The shuttle's sprockets hang under a raised bridge and push it back and forth as they drive the carriage. Without a tie to the rear of the lift frame, the bridge's legs would rock. I need that tie.

It runs from the bridge's rear face, a square tube 63.5 high, to an upright leg 50.8 square, whose middle is 1,833 mm behind that face. The leg's rear side is flush with the frame's end. The leg can be cut to whatever height suits you; keep the tie centred on the bridge's height. Each of the two ties takes up to 1.2 kN, pushing and pulling in turn. Nothing else hangs on it, but the whole frame is hoisted, so weight counts. 80 a year.

Push is the harder direction for a slim tie, so I check buckling first. A tube of 50.8 x 57.15 x 2 has I = 166,000 mm⁴ about its weaker axis. Over 1,858 mm with pinned ends it buckles at 100 kN, against 1.2 kN. The direct stress is 3 MPa. The section is therefore set by its joints, and the wall stays at 2 mm to save weight: about 6 kg each.

The 50.8 width matches the leg, and the tube lies on top of it with its end flush at the rear. The 57 mm height is a little less than the bridge's 63.5. The bridge's corners are rounded by 6 mm, though, so its flat face is only 51.5 high. The tube's top and bottom walls reach 2.8 mm past it, over a gap that opens to 0.7 mm, and the weld has to fill this.

Both ends are square cuts in S235, deburred by hand, then welded and painted with the frame.

CAD program (CadQuery, mm):

```python
"""Top tube. It ties the bridge to the leg at the frame's rear, against the push of the shuttle's sprockets."""

import cadquery as cq


class Section:
    def __init__(self, w, h, wall):  # a tube's width, height and wall thickness
        self.w = w
        self.h = h
        self.wall = wall


CORNER = 1.5  # a tube's outside corner radius, in walls
BRIDGE = Section(63.5, 63.5, 4)
TOP_TUBE = Section(50.8, 57.15, 2)
BREAK = 0.3  # on cut edges that a hand meets, where the piece is too large to tumble
BEAM_REAR = 2220
BRIDGE_Y = 330
TOP_TUBE_FROM = BRIDGE_Y + BRIDGE.w / 2
ALONG_Y = cq.Plane((0, 0, 0), (-1, 0, 0), (0, 1, 0))


def hollow(section, plane, length):
    """A tube of the section about the plane's origin, along the plane's normal."""
    outside = (
        cq.Workplane(plane)
        .rect(section.w, section.h)
        .extrude(length)
        .edges(cq.selectors.ParallelDirSelector(plane.zDir))
        .fillet(CORNER * section.wall)
    )
    inside = (
        cq.Workplane(plane)
        .rect(section.w - 2 * section.wall, section.h - 2 * section.wall)
        .extrude(length)
        .edges(cq.selectors.ParallelDirSelector(plane.zDir))
        .fillet((CORNER - 1) * section.wall)
    )
    return outside.cut(inside)


tube = hollow(TOP_TUBE, ALONG_Y, BEAM_REAR - TOP_TUBE_FROM)
tube = tube.faces("|Y").edges().chamfer(BREAK)

result = tube
```
